This tube keeps the water in and lets a coil outside move a magnetic armature inside. Heights are from the floor of its socket.

- Socket: 19 mm bore, with full M20 x 1 thread from 5.2 to 11; a 16 x 1.5 mm O-ring seals on the floor. The tube is tightened with a spanner.
- Armature: 9.8 mm across, up to 31.1, with a 12 mm collar between 0.6 and 3.1 over its 1 mm stroke.
- Spring: 11.5 mm outside, round the armature above the collar, pushing up against a step at 11.
- Core stop: 9.96 mm spigot welded into the top, its shoulder at 36.
- Outside: a yoke with an 11.9 mm hole, its underside at 15.5, then a coil with a 12 mm bore.
- The wall must not lead the field past the armature, and should keep the coil close to it.
- 10.3 bar; wet outdoors; 20,000 a year.

304 stainless is practically non-magnetic, resists the water and welds well. The tube is turned from bar in two chuckings, and the hexagon is then milled.

The bore is 10 mm, 0.1 mm a side round the armature. At 11.6 mm outside the wall is 0.8 mm, which keeps the coil close. The hoop stress is only 1.03 x 5 / 0.8 = 6.4 MPa. The top edge is chamfered 0.4 mm for the weld.

Below 11 the bore widens to 13 mm for collar and spring, and the step is the spring's seat.

Outside, a plain 18.6 mm nose keeps clear of the incomplete threads at the socket's bottom. A 15.2 mm spigot meets the floor and leaves 1.2 mm for the O-ring, a 20 % squeeze. The 17 mm hexagon ends at 15, so the yoke passes 0.5 mm above it.

The model, in OpenSCAD:

```openscad
// Solenoid tube.

$fn = 96;
eps = 0.01;

GLAND = 1.2;
SOCKET_FLOOR = 11.5;
SOCKET_THREAD = 20;
FINE_PITCH = 1;
TAP_LEAD = 2.5;  // the lead of a blind-hole tap in pitches
PILOT_SEAT_H = 1.2;
TUBE_D = 11.6;
TUBE_BORE = 10;
TUBE_L = 36;
BASE_H = 11.5;
TUBE_AF = 17;
TUBE_HEXAGON_H = 3.5;  // tightened to 15 N m
NOSE_D = 18.6;
SPIGOT_D = 15.2;
SPRING_ROOM_D = 13;
SPRING_ROOM_L = 11;
WELD_CHAMFER = 0.4;
SOCKET_TAPPED = SOCKET_FLOOR + PILOT_SEAT_H + 1.5 * FINE_PITCH;
NOSE_L = SOCKET_TAPPED - SOCKET_FLOOR + TAP_LEAD * FINE_PITCH;

base = SOCKET_THREAD / 2;
nose = NOSE_D / 2;
room = SPRING_ROOM_D / 2;
bore = TUBE_BORE / 2;

module tube() {
    rotate_extrude()
        polygon([
            [room, 0],
            [SPIGOT_D / 2, 0],
            [SPIGOT_D / 2, GLAND],
            [nose, GLAND],
            [nose, NOSE_L],
            [base, NOSE_L + base - nose],
            [base, BASE_H],
            [TUBE_D / 2, BASE_H],
            [TUBE_D / 2, TUBE_L - WELD_CHAMFER],
            [TUBE_D / 2 - WELD_CHAMFER, TUBE_L],
            [bore, TUBE_L],
            [bore, SPRING_ROOM_L],
            [room, SPRING_ROOM_L],
        ]);
}

module hexagon() {
    translate([0, 0, BASE_H - eps])
        linear_extrude(TUBE_HEXAGON_H + eps)
            difference() {
                intersection() {
                    circle(d = TUBE_AF / cos(30), $fn = 6);
                    circle(nose);
                }
                circle((bore + TUBE_D / 2) / 2);  // ends within the tube's wall
            }
}

union() {
    tube();
    hexagon();
}
```
